This plate joins a lift motor to a rotor boom. There are four on each drone, so 480 a year.

The datum is the mount's upper rim, on the motor's axis. Below it, an aluminium cup in the boom has a 74.0 bore, straight for 12.4. Four M4 screws come in radially through the cup, 7 below the rim, at 45° to the boom. The boom's fairing ends at the rim with 84 diameter, and the joint should look flush there.

The motor stands on top. Its base has four M4 threads, 7 deep, on a 40 circle, and its shaft end needs a 20 mm free hole. It draws cooling air from the cup through four curved inlets, 5 wide, which lie between the threads on a 25 radius. The centres of their round ends are 22° to each side, so they reach about 28°.

Peak loads are 200 N upward and 7 N m about the axis. It runs warm and gets wet. The motor must come off from above.

Heat, thrust and tapped holes call for metal, and nearly every face is round. So it is turned from 6061 bar, after which the inlets and holes are milled and drilled. The turned skirt also centres the motor in the cup.

The flange is 84 mm across and 3 mm thick, flush with the fairing. The skirt is 73.9 mm outside, 0.1 mm less than the bore, and 11 mm deep, so it ends within the cup's straight part. Its wall is about 5 mm because the radial screws are tapped into it: seven turns of M4 thread. With the screws out, plate and motor lift off together.

At peak each screw carries 50 N of thrust and about 7,000 / 37 / 4 = 47 N from the torque, which is little for M4.

The floor is 4 mm thick, so a 10 mm motor screw reaches 6 mm into the base. Four curved slots, 5 mm wide, lie under the motor's inlets, and the screws stand between them. A 20 mm hole clears the shaft.

The model, in build123d:

```python
"""Motor plate."""

import math
from build123d import *

CLEAR = {2.2: 2.5, 2.9: 3.2, 3: 3.4, 4: 4.5, 5: 5.5, 6: 6.6}  # clearance holes
PAD_R = 42
PAD_SCREW_Z = -7
PAD_SCREWS = (45, 135, 225, 315)
PLATE_FLANGE, PLATE_FLOOR, PLATE_SKIRT = 3, 4, (73.9, 64, 11)  # skirt: outside, bore, depth
PLATE_SLOT = (25, 5, 22)  # radius, width and angle to each side of the four vents
MOTOR_PCD = 40


def circle(diameter, first=45, count=4):
    return [(diameter / 2 * math.cos(a := math.radians(first + 360 * k / count)), diameter / 2 * math.sin(a)) for k in range(count)]


def drill(holes):
    """Cuts holes (place, diameter, depth) from the part in hand: each enters at its place and runs down its z."""
    for at, diameter, depth in holes:
        add(Solid.make_cylinder(diameter / 2, depth + 3, Plane(at * Pos(0, 0, -depth))), mode=Mode.SUBTRACT)


PAD_SCREW_AT = [Rot(0, 0, angle) * Pos(PAD_R, 0, PAD_SCREW_Z) * Rot(0, 90, 0) for angle in PAD_SCREWS]


def plate_vents(width=PLATE_SLOT[1]):
    radius, _, angle = PLATE_SLOT
    with BuildSketch() as vents:
        for k in range(4):
            with BuildLine(mode=Mode.PRIVATE) as middle:
                CenterArc((0, 0), radius, 90 * k - angle, 2 * angle)
            SlotArc(middle.edge(), width)
    return vents.sketch


MOTOR_WAY = 20  # room under a motor's shaft

outside, bore, depth = PLATE_SKIRT
floor = PLATE_FLANGE - PLATE_FLOOR
with BuildPart() as plate:
    with BuildSketch(Plane.XZ):
        Polygon((MOTOR_WAY / 2, floor), (bore / 2, floor), (bore / 2, -depth), (outside / 2 - 0.5, -depth), (outside / 2, 0.5 - depth),
                (outside / 2, 0),
                (PAD_R, 0), (PAD_R, PLATE_FLANGE), (MOTOR_WAY / 2, PLATE_FLANGE), align=None)
    revolve(axis=Axis.Z)
    extrude(plate_vents(), amount=PLATE_FLANGE + 1, both=True, mode=Mode.SUBTRACT)
    with Locations(*circle(MOTOR_PCD)):
        Hole(CLEAR[4] / 2)
    drill([(at, 4, PAD_R - bore / 2 + 1) for at in PAD_SCREW_AT])  # tapped M4

result = plate.part
```
